Design the block in which paraffin at 50 to 75 °C passes from a feed tube, past a metering needle, into a nozzle; a 50 x 28 mm foil heater of 25 W on top keeps it melted, and 2,000 are needed a year. On the needle's vertical axis, with the block's underside as datum, the nozzle screws in from below and the needle from above (both M8 x 1; the nozzle's thread reaches 6 mm in, and the needle's 7 mm at its lowest), the needle's collar lands 26.5 mm up, its O-ring works in a 6 mm bore from 12.1 to 16.1 mm up, an M4 stop screw stands 9 mm behind, and the tube's M10 x 1 union meets a face 45 mm behind, 9 mm up. Walls 60.2 mm apart hold the block through 2 mm insulating washers by M4 screws 12.5 mm up, 20 and 38 mm behind; a lever bracket hangs from M3 screws 9 mm to each side, 18 and 30 mm behind, and 9 mm lamps stand 20 mm to each side of the axis.

The heater can't cover the needle's end, so heat has to travel there through the block. Aluminium 6061 carries it well, and the block is milled from plate, because its threads enter from five sides.

- **Outline.** The rear is 60.2 - 2 x 2 = 56.2 mm wide and 32 mm long, which fills the space between the washers and takes the heater. In front it narrows to a 22 mm nose, 20 - 4.5 - 11 = 4.5 mm clear of each lamp. The inside corners have a 7 mm radius for the cutter.
- **Needle's bore.** One 6 mm bore runs right through, with a thread at each end, so nozzle and needle share an axis. Below the upper thread a 30 degree lead-in lets the O-ring enter without being cut.
- **Feed.** A straight 4 mm hole runs from the union's thread to the bore. Its top edge is 11 mm up, 1.1 mm below the O-ring's lowest position, so the ring never crosses it.

CAD program (FreeCAD, mm):

```python
"""Outlet block, placed as in the whole product: its underside is at z = 180.5, the needle's axis at x = 0, y = 453, and behind is -y."""

import math

import FreeCAD as App
import Part
from FreeCAD import Vector

UP = Vector(0, 0, 1)
DOWN = Vector(0, 0, -1)
FORE = Vector(0, 1, 0)
SIDES = (-1, 1)
FRAME_T = 1.9
BEAM_X = 32
SIDE_BOLT_Z = 193
INNER_X = BEAM_X - FRAME_T
BLOCK_Y, BLOCK_Z, BLOCK_NOSE, BLOCK_BOLT_Y = (408, 440, 464), (180.5, 207), 11, (415, 433)
BLOCK_GAP = 2  # insulating washers part the hot block from the beam
BLOCK_X = INNER_X - BLOCK_GAP
NOZZLE_Y = 453
NEEDLE_THREAD = (8, 1)
SEAL_BORE = 6
NEEDLE_STOP_Y = NOZZLE_Y - 9
SEAL_LEAD = 30  # degrees, into the seal's bore
PORT_THREAD = (10, 1)
FEED_D = 4
TUBE_Z = 189.5
SPRING_AT = (9, 423)
BRACKET_BOLTS = [(s * SPRING_AT[0], y) for y in (SPRING_AT[1], 435) for s in SIDES]  # for the lever bracket; the screw head at SPRING_AT also centres the lever's spring


def outline(corners, z):
    """A closed outline of square corners; the third number rounds that corner."""
    points = [Vector(x, y, z) for x, y, r in corners]
    arcs = []
    for i, (x, y, r) in enumerate(corners):
        p = points[i]
        back = (points[i - 1] - p).normalize() * r
        ahead = (points[(i + 1) % len(points)] - p).normalize() * r
        middle = p + (back + ahead) * (1 - math.sqrt(0.5))
        arcs.append((p + back, middle, p + ahead))
    edges = []
    for i, arc in enumerate(arcs):
        edges.append(Part.Arc(*arc).toShape())
        edges.append(Part.LineSegment(arc[2], arcs[(i + 1) % len(arcs)][0]).toShape())
    return Part.Face(Part.Wire(edges))


def holes(points, d, depth, way=UP):
    return [Part.makeCylinder(d / 2, depth, Vector(*p), way) for p in points]


def blind(points, d, pitch, depth, way=UP):
    """Blind tapped holes, drilled two pitches deeper."""
    return holes(points, d, depth, way) + holes(points, d - pitch, depth + 2 * pitch, way)


def block_outline(z):
    half = [(BLOCK_X, BLOCK_Y[0], 1), (BLOCK_X, BLOCK_Y[1], 1), (BLOCK_NOSE, BLOCK_Y[1], 7), (BLOCK_NOSE, BLOCK_Y[2], 4)]
    return outline(half + [(-a, *rest) for a, *rest in half[::-1]], z)


NOZZLE_TAP, NEEDLE_TAP, PORT_TAP, SCREW_TAP, SIDE_TAP = 7.3, 7, 8, 7.5, 9.5

low, high = BLOCK_Z
part = block_outline(low).extrude(Vector(0, 0, high - low))

cutters = holes([(0, NOZZLE_Y, low)], SEAL_BORE, high - low)
for z, depth, way, cone in ((low, NOZZLE_TAP, UP, 59), (high, NEEDLE_TAP, DOWN, SEAL_LEAD)):
    cutters += blind([(0, NOZZLE_Y, z)], *NEEDLE_THREAD, depth, way)
    tip = Vector(0, NOZZLE_Y, z + way.z * (depth + 2))
    cutters.append(Part.makeCone(3.5, 3.5 - math.tan(math.radians(cone)), 1, tip, way))
cutters += blind([(0, NEEDLE_STOP_Y, high)], 4, 0.7, SCREW_TAP, DOWN)
cutters += blind([(0, BLOCK_Y[0], TUBE_Z)], *PORT_THREAD, PORT_TAP, FORE)
cutters += holes([(0, BLOCK_Y[0], TUBE_Z)], FEED_D, NOZZLE_Y - BLOCK_Y[0], FORE)
cutters += blind([(*p, low) for p in BRACKET_BOLTS], 3, 0.5, SCREW_TAP)
for s in SIDES:
    cutters += blind([(s * BLOCK_X, y, SIDE_BOLT_Z) for y in BLOCK_BOLT_Y], 4, 0.7, SIDE_TAP, Vector(-s, 0, 0))

for cutter in cutters:
    part = part.cut(cutter)

result = part.removeSplitter()
Part.show(result)
```
